A bathroom drawer needs a right-hand side wall 300 mm long and 100 high; with two drawers per cabinet that makes 20,000 a year. Distances are from the front end and the lower edge. The drawer front carries two bolts at heights 42 and 74, each taking a cam 15 mm across and 12 deep, centred 34 mm back. At the rear a 15 mm back wall butts on the inner face, flush with the end, its own cams at the same heights pulling on bolts in 8 × 11 mm press-in sockets.

The 6 mm bottom has its underside at height 13 and enters the inner face by 5.3 mm. A runner lies beneath it; its 5.6 mm catch pin enters the inner face by 6 mm, 14 mm back and 6.2 up, and passes on a pull of up to 30 N. A height wheel lifts the lower edge near the front. Between inner face and cabinet there are 21 mm. The drawer holds 10 kg in damp air.

A 15 mm board leaves 6 mm of the 21 free for running, and it is thick enough for 12 mm cams. I choose moisture-resistant MDF, ripped, grooved, cut off and bored, then sealed and lacquered.

The bottom's groove is 6.6 mm high and 6 deep, from height 12.4 to 19. Its top rests on the bottom, so the wall hangs there and the play lies underneath. It runs the full length, which lets the board be grooved before it is cut to length.

The front cams go into the outer face, out of sight inside the cabinet and out of the drawer. The two sockets for the back are bored in the inner face, 7.5 mm from the rear end, on the back's mid-thickness. The catch hole is 6 mm across and 10 deep. It has only 3.2 mm of board above and below it, close to where the wheel presses, so that edge is the spot to watch in a load test.

CAD program (FreeCAD, mm):

```python
"""Right drawer side.

x = 0 is at mid-length and the front end at x = 150; the lower edge is on y = 0.
The main face is the inner one, on z = 0; its reverse is the outer face.
"""

import FreeCAD as App
import Part
from FreeCAD import Vector

RIGHT = 1
BOARD = 15
CAM_BORE, CAM_DEPTH, CAM_SETBACK = 15.2, 12, 34  # sealer and lacquer bring it to the standard 15, and the bolt's bore to 8
BOLT_BORE, SOCKET_BORE, SOCKET_DEPTH = 8.2, 8, 11.5
BOX_LENGTH = 300
BOX_HEIGHT = 100
BOX_CAMS = (42, 74)
BOTTOM = 6
BOTTOM_LIFT = 13
GROOVE_WIDTH, GROOVE_DEPTH = 6.6, 6
GROOVE_LIFT = BOTTOM_LIFT + BOTTOM - GROOVE_WIDTH  # the walls hang on the bottom, so the groove's play lies under it
PIN_BORE, PIN_DEPTH = 6, 10
CATCH_AT = (14, GROOVE_LIFT / 2)


def bores(wall, points, diameter, depth, reverse=False):
    """Flat-bottomed holes in the main face or its reverse."""
    z = -BOARD if reverse else -depth
    return wall.cut([Part.makeCylinder(diameter / 2, depth, Vector(x, y, z)) for x, y in points])


def cam_bores(wall, length, heights, ends, reverse=False):
    """A cam bore in the face, and a bolt bore that meets it from the end."""
    points = [(end * (length / 2 - CAM_SETBACK), y) for end in ends for y in heights]
    wall = bores(wall, points, CAM_BORE, CAM_DEPTH, reverse)
    bolts = [
        Part.makeCylinder(
            BOLT_BORE / 2, CAM_SETBACK, Vector(end * length / 2, y, -BOARD / 2), Vector(-end, 0, 0)
        )
        for end in ends
        for y in heights
    ]
    return wall.cut(bolts)


def drawer_wall(length):
    """A length of drawer board, grooved for the bottom."""
    board = Part.makeBox(length, BOX_HEIGHT, BOARD, Vector(-length / 2, 0, -BOARD))
    groove = Part.makeBox(
        length, GROOVE_WIDTH, GROOVE_DEPTH, Vector(-length / 2, GROOVE_LIFT, -GROOVE_DEPTH)
    )
    return board.cut(groove)


hand = RIGHT

wall = drawer_wall(BOX_LENGTH)
wall = cam_bores(wall, BOX_LENGTH, BOX_CAMS, [hand], reverse=True)
wall = bores(wall, [(-hand * (BOX_LENGTH - BOARD) / 2, y) for y in BOX_CAMS], SOCKET_BORE, SOCKET_DEPTH)
wall = bores(wall, [(hand * (BOX_LENGTH / 2 - CATCH_AT[0]), CATCH_AT[1])], PIN_BORE, PIN_DEPTH)

result = wall
Part.show(result)
```
